Design the cross member that holds down the removable steel deck of a 200 kg warehouse vehicle. It spans 440 between the inner faces of two 30 square rails, with its top against the deck. Two threaded bosses, 17.8 in diameter, pass upright through it, 154 either side of its middle, and take the deck's bolts. Half the payload, 1 kN, may rest over mid-span. Electronics begin 35 below the deck. Two per vehicle make 300 a year, for dry indoor use.

The beam has 35 of height to work in and must stay stiff under 1 kN at mid-span. I take 30 × 30 × 3 square tube in S235, which welds to the rails level with them at top and bottom.

Treated as simply supported, it sees 1000 × 440/4 = 110 N m, or about 45 MPa, and sags by about 0.2. A flat bar lying in the same space would be heavier for that stiffness.

Two 18 mm holes go through both walls at ±154, so each boss is held at top and bottom and can't tilt when its bolt is tightened. The holes weaken the tube, but they lie only 66 from the ends. There the moment is 33 N m and the stress about 29 MPa, less than at mid-span. The blank is sawn to 440 and drilled in a jig.

The part in CadQuery (millimetres):

```python
"""Deck beam."""

import cadquery as cq

FIXING_X = 154
TUBE, TUBE_WALL, TUBE_R = 30, 3, 4.5
RAIL_X = 235
BEAM_L = 2 * RAIL_X - TUBE
BOSS_D = 18

bore = (
    cq.Workplane("XY")
    .box(BEAM_L, TUBE - 2 * TUBE_WALL, TUBE - 2 * TUBE_WALL)
    .edges("|X")
    .fillet(TUBE_R - TUBE_WALL)
)

tube = (
    cq.Workplane("XY")
    .box(BEAM_L, TUBE, TUBE)
    .edges("|X")
    .fillet(TUBE_R)
    .cut(bore)
    .faces(">Z")
    .workplane(origin=(0, 0, 0))
    .pushPoints([(-FIXING_X, 0), (FIXING_X, 0)])
    .hole(BOSS_D)
)

result = tube
```
